- Closes the outer side of the left ankle housing on a walking exoskeleton, and carries one end of its pins.
- Datum: ankle axis, on the joint's middle plane; x back, z up, mm.
- Housing: open face 10.8 from the plane, rim within x −42 to 64 and z −80 to 18; M4 threads (-34,-73),(-12,-73),(10,-73),(32,-73),(43,10).
- Ankle pin: 12×40, centred, free to turn, in a 12×14×9 bush with a 20×1 flange. The flange's inner face is 10.6 from the plane.
- Stop pins: 8 mm, at (±24,8.3), reaching 15 from the plane; pressed into the housing.
- Springs: 25 mm across, upright at x=±24, between z −17 and −56.
- Load here: 3.5 kN on the bush with full weight on the foot, 4.5 kN on a stop pin with full weight on the toe tip.
- Indoors, near the floor; 100 a year.

Both kinds of pin need support on this side, so the lid is structural. I mill it from 6061 plate and anodise it.

Most of it is 5 mm thick. The stop pins enter 4.2 mm of that, and 4.5 kN / (8 × 4.2) gives about 135 MPa, which 6061-T6 bears. Their holes are 8.02 mm, a sliding fit, because the pins already sit tight in the housing.

The bush is too long for a 5 mm plate. A 22 mm boss therefore rises to 21.5 mm from the middle plane. Its bore stops at 20.3 mm, so the end wall keeps the ankle pin in with 0.3 mm of play. A 6 mm hole pierces that wall.

The springs reach 12.5 mm from the plane, past the lid's inner face, so two recesses 2 mm deep clear them by 0.3 mm and leave 3 mm of wall. Five countersunk screws leave no heads standing out on this outer side.

The part in FreeCAD (millimetres):

```python
"""Left ankle lid."""

import math
import FreeCAD as App
import Part
from FreeCAD import Vector

ANKLE_SWING = 10
PLATE = 21
ANKLE_Y, ANKLE_ROOM, ANKLE_BASE, ANKLE_FLOOR = 15.8, 10.8, -80, -66.5
ANKLE = [(-42, ANKLE_BASE, 3), (56, ANKLE_BASE, 3), (64, -40, 10), (52, 18, 8), (-34, 18, 14), (-42, -8, 20)]
LID_SCREWS = [(x, -73) for x in range(-34, 33, 22)] + [(43, 10)]
SPRING_X = 24
SPRING_D = 25
SPRING_ROOM = SPRING_D / 2 + 0.3
STOP_PIN_X = 24
STOP_PIN_D = 8
ANKLE_PIN, ANKLE_BUSH, BUSH_FLANGE, BUSH_Y = (12, 40), (14, 9), (20, 1), PLATE / 2 + 0.1   # each: diameter, length
ANKLE_BOSS = (22, 21.5)                                 # diameter, and its face from the middle
STOP_PIN_Z = STOP_PIN_X * math.tan(math.radians(ANKLE_SWING)) + STOP_PIN_D / 2 / math.cos(math.radians(ANKLE_SWING))


def path(points, radii):
    """Straights through the points, with a radius at each corner."""
    corners = []
    for k, (p, r) in enumerate(zip(points, radii)):
        a, b = (points[k - 1] - p).normalize(), (points[(k + 1) % len(points)] - p).normalize()
        half = math.acos(a.dot(b)) / 2
        corners.append((p + a * (r / math.tan(half)), p + (a + b).normalize() * (r / math.sin(half) - r), p + b * (r / math.tan(half))))
    edges = []
    for k, (start, middle, end) in enumerate(corners):
        edges.append(Part.Arc(start, middle, end).toShape())
        edges.append(Part.LineSegment(end, corners[(k + 1) % len(corners)][0]).toShape())
    return Part.Wire(edges)


def outline(corners):
    """A face in the XZ plane from corners (x, z, radius)."""
    return Part.Face(path([Vector(x, 0, z) for x, z, r in corners], [r for x, z, r in corners]))


def oblong(x0, x1, z0, z1, r):
    return outline([(x0, z0, r), (x1, z0, r), (x1, z1, r), (x0, z1, r)])


def along_y(face, y0, y1):
    """Extrudes a face drawn in (x, z)."""
    return face.translated(Vector(0, y0, 0)).extrude(Vector(0, y1 - y0, 0))


def hole(part, at, way, d, depth, lead=0.0):
    """A hole from its mouth; lead is its chamfer."""
    r = d / 2
    tool = Part.makeCylinder(r, depth - lead, at + way * lead, way)
    if lead:
        tool = tool.fuse(Part.makeCone(r + lead, r, lead, at, way))
    return part.cut(tool)


def bevel(part, y, size):
    """Chamfers the outline of the face at y."""
    return part.makeChamfer(size, [e for e in part.Edges if abs(e.CenterOfMass.y - y) < 1e-3])


Y = Vector(0, 1, 0)


def ankle_holes(part, y, way, pin):
    """The boss that holds the bush and keeps the pin in, the recesses for the springs, and the seats of the two stop pins."""
    boss = Part.makeCylinder(ANKLE_BOSS[0] / 2, ANKLE_BOSS[1] - abs(y), Vector(0, y, 0), way)
    part = part.fuse(boss).removeSplitter()
    for x in (-SPRING_X, SPRING_X):
        part = part.cut(along_y(oblong(x - 10, x + 10, ANKLE_FLOOR, -6, 4.5), y, math.copysign(SPRING_ROOM, y)))
    sunk = BUSH_Y + BUSH_FLANGE[1]
    part = hole(part, Vector(0, y, 0), way, BUSH_FLANGE[0] + 1, sunk - ANKLE_ROOM)
    part = hole(part, way * sunk, way, ANKLE_BUSH[0], ANKLE_PIN[1] / 2 + 0.3 - sunk, 0.5)
    part = hole(part, way * ANKLE_BOSS[1], way * -1, 6, 2)
    for x in (-STOP_PIN_X, STOP_PIN_X):
        part = hole(part, Vector(x, y, STOP_PIN_Z), way, pin, ANKLE_Y - ANKLE_ROOM + 1, 0.3)
    return part


part = along_y(outline(ANKLE), -ANKLE_Y, -ANKLE_ROOM)
part = bevel(part, -ANKLE_Y, 1.5)
part = ankle_holes(part, -ANKLE_ROOM, Y * -1, STOP_PIN_D + 0.02)
for x, z in LID_SCREWS:
    part = hole(part, Vector(x, -ANKLE_Y, z), Y, 4.3, 6, lead=2.35)

result = part.removeSplitter()
Part.show(result)
```
